This piece closes the electronics room of a robotic lawn mower against rain and hosing (IP45). It sits on a tub whose rim is 452 × 216 mm with 22 mm corners, sealed by a 4 mm silicone cord. Measured forward from the rear axle, left of the middle and up from the rim, it holds a 12 mm height screw, which carries its own O-ring, at (170, 0), resting against it from below at 48; a 6 mm guide rod ending at (170, 73, 49); a 6 mm pointer passing through at (188, -45), whose top moves between 70 and 100; a 12 mm stop switch at (84, 0, 90); and four rubber shell posts at (-36, ±73, 68) and (292, ±82, 31). The tub takes 4.2 mm thread-forming screws in fourteen bosses that end at -4: at (-55, ±118), (48, ±118), (135, ±118), (222, ±118), (309, ±118), (-102, ±48) and (370, ±48). A 99 × 94 mm adhesive keypad lies on top, centred at (-5.5, 0, 107), with its display board at 96. The display needs an opening of 30 × 50 mm centred at (15, 0), and the keypad's flat tail a slot at (-46, 21); the board has 2.9 mm screws at (-43, ±35) and (39, ±35). A vent and a rain plug need 9 mm holes. The lift mechanism rises to 45. The stop control's 32 mm foot lies on the switch's plunger at 103 and swings 4 mm down, of the plunger's 5 mm; it may land with 50 N. We need 15,000 a year.

The cover must stay flat enough to seal a long rim and give a keypad something to stick to. Injection-moulded PC-ABS does both; polypropylene would take the adhesive badly.

The wall is 2.6 mm. A groove leaves the 4 mm cord 3 mm of height, a squeeze of a quarter, and pairs of nibs hold the cord during assembly. Fourteen ears carry the screws, because a soft seal leaks where the rim bows between them.

The deck stands 55 mm above the rim, clear of the lift mechanism, and drops to 28 mm at the nose for the low front posts. A console rises from it for keypad and display. The height screw gets a boss with a 14 mm long bore. Four ribs round the switch catch the stop control, so that its plunger isn't crushed. The pointer's hole has a seat for a wiper, and a scale with 5 mm steps stands beside it. The scale's marks are sunk 0.4 to 0.7 mm into an upright face, so the mould needs a slide there.

The model, in FreeCAD:

```python
"""Chassis cover.

x points forward from the rear axle, y to the left, and z up from the ground, so the tub's rim lies at z = 150.
"""

import math
import FreeCAD as App
import Part
from FreeCAD import Vector

SIDES = (-1, 1)  # right, left
BOSS, PILOT, CLEAR = 8.4, 3.3, 4.6  # for thread-forming screws 4.2
SMALL_BOSS = 6.4
SMALL_PILOT = 2.3
BUTTON_X = 84
BUTTON_Z = 288
BUTTON_TILT = 5
BUTTON_SKIRT = 15
BUTTON_ARM = 70
BUTTON_SWING = 3.3
PIVOT_X, PIVOT_Z = BUTTON_X - BUTTON_ARM, BUTTON_Z - BUTTON_SKIRT + BUTTON_ARM * math.tan(math.radians(BUTTON_TILT))
STEM_FOOT = 256
FOOT_D = 32
FOOT_THICKNESS = 3
TUB_REAR = -92
TUB_FRONT = 360
TUB_HALF = 108
TUB_CORNER = 22
TUB_WALL = 3
RIM_Z = 150
EAR_Z = 146
EAR_OUT = 10
COVER_SCREWS = [*((x, s * (TUB_HALF + EAR_OUT)) for x in (-55, 48, 135, 222, 309) for s in SIDES), *((x, s * 48) for x in (TUB_REAR - EAR_OUT, TUB_FRONT + EAR_OUT) for s in SIDES)]
COVER_WALL, COVER_DECK, COVER_NOSE, COVER_SLOPE, CORD = 2.6, 205, 178, (222, 262), 4
CONSOLE, CONSOLE_TOP, WINDOW = (-58, 54, 50, 10), 257, (0, 30, 25, 2)
NIB_D, NIB_PINCH = 2.4, 0.7  # pairs of nibs in the cover's groove hold the cord
NIBS = [*((x, s * TUB_HALF) for x in range(-62, 331, 49) for s in SIDES), *((x, y) for x in (TUB_REAR, TUB_FRONT) for y in range(-78, 79, 52))]
SWITCH_Z = 240
PLUNGER_TOP = STEM_FOOT - FOOT_THICKNESS
RAIN_PLUG = (-71, -40)
VENT = (-71, 40)
POSTS = [(x, s * y, z) for x, y, z in ((-36, 73, COVER_DECK + 13), (292, 82, COVER_NOSE + 3)) for s in SIDES]
POST_D = 20
POST_SPIGOT = 7.4
SPIGOT_HEIGHT = 2.5
CUTTER_X = 170
CUT_HEIGHT = 40
CUT_TRAVEL = 15
BRIDGE_Z = 170
ROD_Y, ROD_FOOT, ROD_LENGTH, ROD_SOCKET, ROD_SEAT = 73, 139, 60, 6.15, 8
LEAD_D = 12
LEAD_BOSS = 198
KNOB_Z = 212.3
POINTER = (18, -45)
POINTER_D = 6
POINTER_LENGTH = 65
WIPER_D, WIPER_SEAT, WIPER_HEIGHT, SCALE_OFFSET, SCALE_HALF, SCALE_STEP = 12, 11.4, 4, 8, 8, 5
SCALE_X, SCALE_Y, SCALE_MIDDLE = CUTTER_X + POINTER[0], POINTER[1] - SCALE_OFFSET, BRIDGE_Z + POINTER_LENGTH
DISPLAY_Z = CONSOLE_TOP - 11
DISPLAY_SCREWS = [(x, s * 35) for x in (-43, 39) for s in SIDES]
KEYPAD_SOCKET = (-40, -21)
KEYPAD_TAIL = (-46, -KEYPAD_SOCKET[1])


def lean(degrees):
    return math.tan(math.radians(degrees))


def polygon(points):
    """A closed wire through the points."""
    corners = [Vector(*p) for p in points]
    return Part.makePolygon(corners + corners[:1])


def turned(points):
    """A closed (radius, z) outline, revolved about z."""
    face = Part.Face(polygon([(r, 0, z) for r, z in points]))
    return face.revolve(Vector(0, 0, 0), Vector(0, 0, 1), 360)


def post(x, y, start, end, d, draft=0.0):
    """A round of diameter d at start that widens by draft toward end."""
    base, way = Vector(x, y, start), Vector(0, 0, math.copysign(1, end - start))
    length = abs(end - start)
    if draft:
        return Part.makeCone(d / 2, d / 2 + length * lean(draft), length, base, way)
    return Part.makeCylinder(d / 2, length, base, way)


def pilot(x, y, mouth, end, d=PILOT):
    """The drafted hole for a thread-forming screw."""
    return post(x, y, mouth, end, d + 0.1, -0.55)


def bore_with_lead_in(d, mouth, end, flare):
    """An upright bore whose lower mouth widens by flare a side."""
    return turned([(0, mouth), (d / 2 + flare, mouth), (d / 2, mouth + 2), (d / 2, end), (0, end)])


def rounded(plan, grow=0.0, z=0.0, y=0.0):
    """A rectangle (rear x, front x, half width, corner radius) at height z."""
    x0, x1, half, radius = plan
    r = max(radius + grow, 0.3)
    rear, front, side = x0 - grow + r, x1 + grow - r, half + grow - r
    centres = [(front, y + side), (rear, y + side), (rear, y - side), (front, y - side)]
    arcs = [Part.makeCircle(r, Vector(cx, cy, z), Vector(0, 0, 1), 90 * i, 90 * (i + 1)) for i, (cx, cy) in enumerate(centres)]
    edges = []
    for i, arc in enumerate(arcs):
        following = arcs[(i + 1) % 4]
        edges += [arc, Part.makeLine(arc.Vertexes[-1].Point, following.Vertexes[0].Point)]
    return Part.Wire(edges)


def drafted(plan, start, end, draft=0.0, grow=0.0, y=0.0):
    """The rectangle at start, widening by draft toward end."""
    return Part.makeLoft([rounded(plan, g, z, y) for g, z in ((grow, start), (grow + abs(end - start) * lean(draft), end))], True, True)


def rib(points, thickness, at=App.Placement()):
    """A rib with the (x, z) outline, as thick as given at its first corner and drafted away from it."""
    root = points[0][1]
    way = math.copysign(1, sum(z - root for _, z in points))
    half = lambda z: thickness / 2 - way * (z - root) * lean(0.6)
    return Part.makeLoft([polygon([(x, s * half(z), z) for x, z in points]) for s in SIDES], True, True).transformed(at.toMatrix())


def under(line, rise=0.0, reach=300):
    """All that lies under a line of the side view."""
    points = [(line[0][0], -60), *((x, z + rise) for x, z in line), (line[-1][0], -60)]
    return Part.Face(polygon([(x, -reach, z) for x, z in points])).extrude(Vector(0, 2 * reach, 0))


TUB = (TUB_REAR, TUB_FRONT, TUB_HALF, TUB_CORNER)


def cover_form(wall=0.0):
    """The cover's dome as a solid with console and pedestals, less one wall all round."""
    foot = EAR_Z - (3 if wall else 0)
    dome = drafted(TUB, foot, COVER_DECK + 5, -4, (RIM_Z + 3 - foot) * lean(4) - TUB_WALL - 1.4 - wall)
    deck_line = [(-120, COVER_DECK), (COVER_SLOPE[0] - wall * 0.3, COVER_DECK), (COVER_SLOPE[1] - wall * 0.3, COVER_NOSE), (400, COVER_NOSE)]
    console = drafted(CONSOLE, CONSOLE_TOP - wall, COVER_DECK - 8, 3, -wall)
    pedestals = [post(x, y, z - wall, z - 22, POST_D + 4 - 2 * wall, 5) for x, y, z in POSTS]
    button = post(BUTTON_X, 0, SWITCH_Z - wall, COVER_DECK - 8, 30 - 2 * wall, 4)
    return dome.common(under(deck_line, -wall)).fuse([console, button, *pedestals]).removeSplitter()


def swung(shape):
    """A shape that moves with the stop button, where it lies when the button is fully pressed."""
    return shape.rotated(Vector(PIVOT_X, 0, PIVOT_Z), Vector(0, 1, 0), BUTTON_SWING)


def ear_frame(x, y):
    """A frame on or outside the tub's rim, with x pointing inward."""
    angle = -math.copysign(90, y) if abs(y) >= TUB_HALF else 180 * (x > 0)
    return App.Placement(Vector(x, y, 0), App.Rotation(Vector(0, 0, 1), angle))


def make_ear():
    """A screw ear about the origin, reaching toward +x."""
    a, b, c, d = Vector(0, -5.5, EAR_Z), Vector(EAR_OUT - 2, -5.5, EAR_Z), Vector(EAR_OUT - 2, 5.5, EAR_Z), Vector(0, 5.5, EAR_Z)
    end = Part.Arc(d, Vector(-5.5, 0, EAR_Z), a).toShape()
    outline = Part.Wire([Part.makeLine(a, b), Part.makeLine(b, c), Part.makeLine(c, d), end])
    return Part.Face(outline).extrude(Vector(0, 0, 3))


def make_cover():
    groove, rod_top, wiper_top = RIM_Z + CORD * 0.75, ROD_FOOT + ROD_LENGTH + 0.5, COVER_DECK + WIPER_HEIGHT
    pointer, scale_top = (SCALE_X, POINTER[1]), SCALE_MIDDLE + CUT_TRAVEL + 3
    # Rim with the seal's groove, and an ear at each screw
    rim = drafted(TUB, EAR_Z, groove + COVER_WALL, -1, 3.6)
    ear = make_ear()
    ears = [ear.transformed(ear_frame(x, y).toMatrix()) for x, y in COVER_SCREWS]
    cover = cover_form().fuse(rim).fuse(ears).removeSplitter()
    seal = drafted(TUB, EAR_Z, groove, -1, 1).cut(drafted(TUB, EAR_Z, groove, 1, -TUB_WALL - 1))
    cover = cover.cut(cover_form(COVER_WALL)).cut(seal)
    nibs = []
    for x, y in NIBS:
        at = ear_frame(x, y).toMatrix()
        nibs += [post(TUB_WALL / 2 + s * ((CORD + NIB_D) / 2 - NIB_PINCH / 2), 0, RIM_Z + 0.3, groove + 0.5, NIB_D).transformed(at) for s in SIDES]
    cover = cover.fuse(nibs)

    # Bearing of the height screw, socket of the guide rod, ribs on which the stop button lands, spigots and bosses for the posts, bosses for the display board
    cover = cover.fuse([
        post(CUTTER_X, 0, LEAD_BOSS, COVER_DECK - 1, 18, 1),
        post(CUTTER_X, 0, KNOB_Z - 0.3, COVER_DECK - 1, 18, 1),
        post(CUTTER_X, ROD_Y, rod_top - ROD_SEAT, COVER_DECK - 1, 10.5, 1),
    ])
    landing = swung(post(BUTTON_X, 0, PLUNGER_TOP, PLUNGER_TOP + 10, FOOT_D + 8))
    landing_ribs = []
    for k in range(4):
        at = App.Placement(Vector(BUTTON_X, 0, 0), App.Rotation(Vector(0, 0, 1), 45 + 90 * k))
        landing_ribs.append(rib([(9.5, SWITCH_Z - 1), (14.6, SWITCH_Z - 1), (14, PLUNGER_TOP), (9.8, PLUNGER_TOP)], 2.8, at).cut(landing))
    cover = cover.fuse(landing_ribs)
    cover = cover.fuse([post(x, y, z, z + SPIGOT_HEIGHT, POST_SPIGOT).cut(post(x, y, z, z + SPIGOT_HEIGHT, CLEAR)) for x, y, z in POSTS])
    socket = turned([(0, rod_top - ROD_SEAT), (ROD_SOCKET / 2 + 1, rod_top - ROD_SEAT), (ROD_SOCKET / 2 + 0.07, rod_top - ROD_SEAT + 1.2), (ROD_SOCKET / 2, rod_top), (2, rod_top),
                     (1.9, COVER_DECK - COVER_WALL), (0, COVER_DECK - COVER_WALL)])
    cover = cover.cut(socket.translated(Vector(CUTTER_X, ROD_Y, 0)))
    cover = cover.fuse([post(x, y, z - 14, z - 1, BOSS, 0.6) for x, y, z in POSTS] + [post(x, y, DISPLAY_Z, CONSOLE_TOP - 1, SMALL_BOSS, 1) for x, y in DISPLAY_SCREWS])

    # The scale of the cutting height, from 25 to 55, and the seat of the pointer's wiper
    scale_at = Vector(SCALE_X, SCALE_Y, 0)
    cover = cover.fuse([
        post(*pointer, wiper_top, COVER_DECK - 1, WIPER_D + 4.6, 1),
        rib([(-SCALE_HALF - 1, COVER_DECK - 1), (SCALE_HALF + 1, COVER_DECK - 1), (SCALE_HALF, scale_top), (-SCALE_HALF, scale_top)], 3, App.Placement(scale_at, App.Rotation())),
        rib([(0, COVER_DECK - 1), (8, COVER_DECK - 1), (1.8, scale_top - 8), (0, scale_top - 8)], 2.2, App.Placement(scale_at, App.Rotation(Vector(0, 0, 1), -90))),
    ]).removeSplitter()
    marks = []
    for rise in range(-CUT_TRAVEL, CUT_TRAVEL + 1, SCALE_STEP):
        width = 9 if (CUT_HEIGHT + rise) % 10 else 13
        marks.append(Part.makeBox(width, 2, 1, Vector(SCALE_X - width / 2, SCALE_Y + 0.6, SCALE_MIDDLE + rise - 0.5)))
    cover = cover.cut(marks)
    cover = cover.cut(bore_with_lead_in(POINTER_D + 1, COVER_DECK - COVER_WALL, COVER_DECK, 1).translated(Vector(*pointer, 0)))
    cover = cover.cut([post(*pointer, COVER_DECK, wiper_top - 1, WIPER_SEAT), post(*pointer, wiper_top - 1, wiper_top, WIPER_SEAT, 20)])
    cover = cover.cut([
        bore_with_lead_in(LEAD_D + 0.2, LEAD_BOSS, KNOB_Z, 0.7).translated(Vector(CUTTER_X, 0, 0)),
        post(BUTTON_X, 0, SWITCH_Z - 4, SWITCH_Z, 12.2),
        *(post(x, y, COVER_DECK - 4, COVER_DECK, 9) for x, y in (RAIN_PLUG, VENT)),
        drafted(WINDOW, CONSOLE_TOP - 4, CONSOLE_TOP + 1),
        drafted((KEYPAD_TAIL[0] - 1.5, KEYPAD_TAIL[0] + 1.5, 6, 1), CONSOLE_TOP - 4, CONSOLE_TOP + 1, y=KEYPAD_TAIL[1]),
        *(pilot(x, y, z, z - 11.5) for x, y, z in POSTS),
        *(pilot(x, y, DISPLAY_Z, DISPLAY_Z + 9, SMALL_PILOT) for x, y in DISPLAY_SCREWS),
        *(post(x, y, EAR_Z, EAR_Z + 3, CLEAR + 0.4) for x, y in COVER_SCREWS),
    ])
    return cover.removeSplitter()


result = make_cover()
Part.show(result)
```
